Between the legs of a welded machine bed we need a low rail that ties them together and holds the cover panels. The legs are 110 mm square with 1,530 mm clear between them. Measure from the inner face of the end leg and from the floor.

The cover panels lie flat against the legs' outer faces. They are held by M6 screws, 90 mm up, at 965 and 1,075 mm from the datum. The panels are fitted from outside only. On one side of the machine the same screws also carry a cable tray, about 10 kg with its cables.

When the bridge on top brakes hard, it pushes each side of the bed lengthwise with up to 1,100 N. The bed is painted and stands in a dry workshop. We build 60 machines with four rails each, 240 a year.

The rail has to fill a fixed gap, sit flush with the legs and give two threads that can be fitted from outside. A 50 x 30 x 3 tube in S235 does this: sawn to 1,530 mm, drilled, and welded to the legs at both ends. The welds go on the top, the bottom and the inner side only: the panels lie over the joints on the outer side, and a bead there would hold them off. The flats of those three sides leave 94 mm of weld at each end, ample for 1,100 N.

Its section is 421 mm², so 1,100 N lengthwise makes only 2.6 MPa. Stiffness and weldability settle the wall, not strength.

A 3 mm wall is too thin for a good M6 thread. Two 9 mm holes take blind rivet nuts, which are pulled from the front. Each hole has a 1.5 mm countersink, so the nut's head lies flush and the panel sits flat. The countersink is 12 mm across and fits the 18 mm of flat between the rounded corners of the 30 mm face. With the 50 mm side lying across the bed there is 44 mm of depth inside for the nut.

The model, in build123d:

```python
"""Sill: the low rail between two legs.

The origin is the middle of the tube, 765 mm from the end leg's inner face and 90 mm above the floor.
y runs away from that leg, and x points out to the panels.
"""

from build123d import *

RIGHT = (1, 0, 0)
LEFT = (-1, 0, 0)
BACK = (0, 1, 0)
UP = (0, 0, 1)
DOWN = (0, 0, -1)
RIVET_HOLE, RIVET_SINK = {4: 6, 5: 7, 6: 9}, 1.5  # blind rivet nuts with a 90 degree head


def both(v):
    return -v, v


def row(count, pitch, middle=0):
    return [middle + (k - (count - 1) / 2) * pitch for k in range(count)]


def grid(xs, ys):
    return [(x, y) for x in xs for y in ys]


BED_L, BED_HALF, BED_TOP = 3390, 840, 570
BED_MID = BED_L / 2
FOOT_T = 8
LEG, LEG_WALL = 110, 3
LEG_YS = row(3, BED_MID - LEG / 2, BED_MID)
SIDE_W = 80
SIDE_H = 140
SIDE_WALL = 3
SIDE_X, SIDE_Z = BED_HALF - SIDE_W / 2, BED_TOP - SIDE_H / 2
MEMBER_W, MEMBER_H, MEMBER_WALL = 50, 30, 3
SKIRT_LOW_Z, SKIRT_HIGH_Z = 90, 445  # rows of screws
PANEL = BED_L / 3
PANEL_YS = row(3, PANEL, BED_MID)
PANEL_SCREWS = both(PANEL / 2 - LEG / 2)
DECK_XS, DECK_EDGE = (-712, 0, 712), 12
STRIP_FROM = 27
STRIP_TO = 2773
STRIP_SCREW_X = 772
VALVE_HOLES = grid(both(18), [0])
ROLLER_PITCH = 295
ROLLER_YS = row(5, ROLLER_PITCH, 705) + row(5, ROLLER_PITCH, 2095)
GAP_YS = [(a + b) / 2 for a, b in zip(ROLLER_YS, ROLLER_YS[1:])]
STRIP_SCREW_YS = [STRIP_FROM + 15, *GAP_YS[0:4:2], *(GAP_YS[k] + 55 for k in (4, 7, 8)), STRIP_TO - 15]
FEED_X = 777
FEED_Y = ROLLER_YS[-1]
FEED_HOLES = grid((22, 46), both(50))
ADD, CUT = Mode.ADD, Mode.SUBTRACT


def at(origin=(0, 0, 0), z=UP, x=None):
    return Location(Plane(origin, x_dir=x or (BACK if abs(Vector(z).X) > 0.999 else RIGHT if abs(Vector(z).X) < 0.001 else None), z_dir=z))


def on(points, z):
    return [(x, y, z) for x, y in points]


def rods(d, starts, length, way=UP, mode=ADD):
    with Locations(*[at(p, way) for p in starts]):
        Cylinder(d / 2, length, align=(Align.CENTER, Align.CENTER, Align.MIN), mode=mode)


def holes(d, mouths, depth, way=DOWN):
    rods(d, mouths, depth, way, CUT)


def rivet_holes(m, mouths, way=DOWN):
    r = RIVET_HOLE[m] / 2
    holes(2 * r, mouths, SIDE_WALL, way)
    with Locations(*[at(p, way) for p in mouths]):
        Cone(r + RIVET_SINK, r, RIVET_SINK, align=(Align.CENTER, Align.CENTER, Align.MIN), mode=CUT)


def tube(w, h, wall, length, plane=Plane.YZ):
    """Hollow section, centred on the plane."""
    with BuildSketch(plane) as sketch:
        RectangleRounded(w, h, 2 * wall)
        RectangleRounded(w - 2 * wall, h - 2 * wall, wall, mode=CUT)
    extrude(sketch.sketch, length / 2, both=True)


LEG_L, SILL_Y = BED_TOP - SIDE_H - FOOT_T - LEG_WALL, (LEG_YS[0] + LEG_YS[1]) / 2


def member_nuts(s):
    return [
        (6, [(s * SIDE_W / 2, y + v - BED_MID, SKIRT_HIGH_Z - SIDE_Z) for y in PANEL_YS for v in PANEL_SCREWS], (-s, 0, 0)),
        (5, [(s * (STRIP_SCREW_X - SIDE_X), y - BED_MID, SIDE_H / 2) for y in STRIP_SCREW_YS], DOWN),
    ]


RIVET_NUTS = {  # thread, places and direction, in each tube's own axes
    "Left member": member_nuts(-1),
    "Right member": member_nuts(1) + [(6, [(FEED_X + x - SIDE_X, FEED_Y + y - BED_MID, -SIDE_H / 2) for x, y in FEED_HOLES], UP)],
    "Leg": [(6, [(-x * LEG / 2, -y * LEG / 2, SKIRT_LOW_Z - FOOT_T - LEG_L / 2)], (x, y, 0)) for x, y, _ in (LEFT, BACK)],
    "Sill": [(6, [(MEMBER_W / 2, y - SILL_Y, 0) for y in row(2, LEG, PANEL)], LEFT)],
    "Tie": [(6, [(0, -MEMBER_W / 2, 0)], BACK), (4, on(VALVE_HOLES, MEMBER_H / 2), DOWN)],
    "Cross member": [(5, on(grid(DECK_XS, both(DECK_EDGE)), MEMBER_H / 2), DOWN)],
}


def drill_for_nuts(piece):
    for nuts in RIVET_NUTS[piece]:
        rivet_holes(*nuts)


with BuildPart() as p:
    tube(MEMBER_W, MEMBER_H, MEMBER_WALL, LEG_YS[1] - LEG_YS[0] - LEG, Plane.XZ)
    drill_for_nuts("Sill")

result = p.part
```
